Top panel for the electrical cabinet of a site robot, 120 a year. It closes the cabinet against dust and carries the aerials and a sensor hood.

Datum: left front corner of the cabinet; x right, y back.

- The cabinet's walls measure 375 × 215 mm outside, with corners of 4 mm radius. The back wall, 2 mm thick, is screwed on and must come off; the side walls end before it, at y 213, in lips that reach 24 mm inward.
- Four puck aerials, 78 mm across and 13 high, each with an M22 stem and a nut behind. Their places are free.
- One M22 cable gland, place free.
- The hood weighs about 5 kg. Its foot covers x 50 to 222, y 116 to 173, and has M6 threads at x 76 and 196, y 144. Its cable comes down at x 136, y 144, through a grommet for a 30 mm hole. Before it, a 124 mm sensor hangs to 15 mm above the panel at x 136, y 50.
- The robot drives over thresholds.

Everything screwed to this panel is held by a nut or by threads in the hood's foot, so the sheet needs only plain holes. I make it a flat 2 mm DC01 blank, laser-cut to the cabinet's outline and welded to the front, the sides and their lips, but not to the back wall. At the front and sides a folded rim would add work and stiffen nothing that the walls don't already hold.

The rear edge is not held: it is free for 327 mm between the lips, close behind the hood. The bare sheet would lift off the back wall at a threshold, by roughly half a millimetre for each g of the jolt, and let dust in. So a steel angle 20 × 20 × 3 mm, 320 long, is welded under this edge between the lips, with its upright leg flush with them at y 213. Even if the angle alone bore the hood's whole 49 N in the middle of the 327 mm, it would bend by only 49 × 327³ / (48 × 210,000 × 3,900) = 0.04 mm for each g. It is stitch-welded along the front of its flat leg, since a bead behind the upright one would keep the back wall from closing.

The aerials decide the layout. Three stand along the front edge at x 46, 248 and 331, all at y 45; the fourth is behind the last, at y 135. The closest two are 83 mm apart, which leaves 5 mm between 78 mm pucks, and all stay at least 5 mm inside the edge. The first reaches a little way under the hood's sensor; at 13 mm high it passes 2 mm below.

The gland takes the free place at x 262, y 165. Aerials and gland share one hole size, 22.5 mm. Two 6.6 mm holes take the hood's screws from below.

The model, in CadQuery:

```python
"""Cabinet roof."""

import cadquery as cq

SHEET = 2  # thickness
CLEAR = {3: 3.4, 4: 4.5, 5: 5.5, 6: 6.6, 8: 9, 10: 11}
PANEL_HOLE = 22.5

SMALL_WAY = 30
CAB_L = 375
CAB_W = 215
CAB_TO_BLOWERS = (262, 165)
AERIALS = [(46, 45), (248, 45), (331, 45), (331, 135)]
HOOD_X = 136
HOOD_SCREWS = [(HOOD_X - 60, 144), (HOOD_X + 60, 144)]
HOOD_WAY = (HOOD_X, 144)
REAR_ANGLE = (20, 3, 320)  # leg, thickness and length; it stiffens the rear edge between the walls' lips


def make_cabinet_roof():
    leg, t, length = REAR_ANGLE
    back = CAB_W - SHEET  # the back wall closes against the upright leg
    roof = (
        cq.Workplane("XY")
        .box(CAB_L, CAB_W, SHEET, centered=False)
        .edges("|Z")
        .fillet(2 * SHEET)
        .faces(">Z")
        .workplane(origin=(0, 0, 0))
        .pushPoints(AERIALS + [CAB_TO_BLOWERS])
        .hole(PANEL_HOLE)
        .pushPoints(HOOD_SCREWS)
        .hole(CLEAR[6])
        .pushPoints([HOOD_WAY])
        .hole(SMALL_WAY)
    )
    angle = (
        cq.Workplane("YZ", origin=((CAB_L - length) / 2, 0, 0))
        .polyline([
            (back - leg, 0),
            (back - leg, -t),
            (back - t, -t),
            (back - t, -leg),
            (back, -leg),
            (back, 0),
        ])
        .close()
        .extrude(length)
    )
    return roof.union(angle)


result = make_cabinet_roof()
```
